A dryer's waste pipe plugs up into the underside of a PVC drain box, and something has to stop it dropping out. The box is lowered onto the pipe first, so the keeper must go on afterwards from the side, and come off again to free the pipe.

Datum: the pipe's axis at the box's underside. Just below it the pipe has a neck 39.2 mm across and 4 mm high. Above the neck the pipe is 42.2 mm across, and below it 50 mm. The box has two M5 threads, 14.5 mm deep, on a diagonal through the axis, at 22 mm right and 22 mm back, and at 22 mm left and 22 mm forward.

Pipe, trap and water weigh about 3 kg. Allow 100 N for someone pulling on the trap while emptying it. Deionised water may drip on it. Each machine has one, so 150 a year.

A flat fork does this without touching the pipe's joint. It is laser cut from 3.04 mm 304 sheet, which slips into the 4 mm neck with almost 1 mm to spare and stands dripping water.

The plate is 60 mm square. Its slot is 39.5 mm wide, 0.3 mm over the neck, and ends in a half circle on the pipe's axis. The slot opens through one corner, square to the line of the screws, so both screws have solid metal: 8.6 mm between hole and slot. The corners of the mouth are rounded 2 mm to find the neck.

The pipe's 42.2 mm shoulder rests on the slot's edge, 1.35 mm wide each side. Round the half circle alone that is 87 mm², so 130 N of pull and weight presses with 1.5 MPa, which PVC bears easily. The screws lie 31 mm from the axis, and their 8.5 mm heads clear the 50 mm part of the pipe by almost 2 mm.

The part in CadQuery (millimetres):

```python
"""Spigot keeper. A fork under the drain box; it stands in the spigot's neck and carries down pipe and trap."""

from math import cos, radians, sin
import cadquery as cq

GAUGE_11 = 3.04
CLEAR = {3: 3.4, 4: 4.5, 5: 5.5, 6: 6.6, 8: 9, 10: 11}


def polar(radius, angle, z=0):
    return (radius * cos(radians(angle)), radius * sin(radians(angle)), z)


WASTE_D = 42.2
WASTE_GROOVE_D = WASTE_D - 3
KEEPER_W, KEEPER_SCREWS = 60, [(side * 22, side * 22) for side in (-1, 1)]

slot = (
    cq.Workplane("XY")
    .pushPoints([polar(KEEPER_W / 2, 135)])
    .slot2D(KEEPER_W + WASTE_GROOVE_D + 0.3, WASTE_GROOVE_D + 0.3, 135)
    .extrude(-GAUGE_11)
)

mouth = cq.Vector(*polar(KEEPER_W, 135))

keeper = (
    cq.Workplane("XY")
    .rect(KEEPER_W, KEEPER_W)
    .extrude(-GAUGE_11)
    .edges("|Z")
    .fillet(5)
    .cut(slot)
    .edges("|Z")
    .sort(lambda e: (e.Center() - mouth).Length)[:2]
    .fillet(2)
    .pushPoints(KEEPER_SCREWS)
    .hole(CLEAR[5])
)

result = keeper
```
